For the input filter of a solar inverter: a core for a common-mode choke, one per string pair, two per inverter, 120,000 a year.

Two windings share the core, one for each pole, 7 turns each of two 2.5 mm wires in hand. Each may cover 140° of the ring. The 32 A working current flows out through one and back through the other, so its flux cancels; only the interference common to both poles is left to block. We want at least 0.3 mH per winding.

Wires may lie in one layer outside and two in the bore. A 1.3 mm insulating wall must also pass through the bore between the windings. The two chokes stand 50 mm apart, centre to centre, axis upright, with 36 mm of height above the board. Surrounding air: 75 °C.

Since the working current cancels, the core needs no gap and can have a high permeability. That points to MnZn ferrite, pressed to a closed ring and fired.

The bore sets the size. Each winding brings 14 wires through it. At 23 mm bore, the first layer over 140° is about 25 mm long and takes ten 2.5 mm wires; the other four lie on top. A hole of about 12 mm remains in the middle for the insulating wall.

With 36 outside and 15 high, the section is 6.5 × 15 = 97.5 mm² on a path of 93 mm. Seven turns then give 0.4 mH at a permeability of about 6,200, which such ferrites offer.

Wound, the choke is some 42 across and 24 high, so it fits the spacing and the height. The ring's edges are rounded 1.5 and sprayed with epoxy, because thick wire pulled over bare ferrite would lose its enamel.

CAD program (CadQuery, mm):

```python
"""DC choke core."""

import cadquery as cq

CORE_EDGE = 1.5
DC_CHOKE = (36, 23, 15)

outside, bore, high = DC_CHOKE

result = (
    cq.Workplane("XY")
    .workplane(offset=-high / 2)
    .circle(outside / 2)
    .circle(bore / 2)
    .extrude(high)
    .edges("%CIRCLE")
    .fillet(CORE_EDGE)
)
```
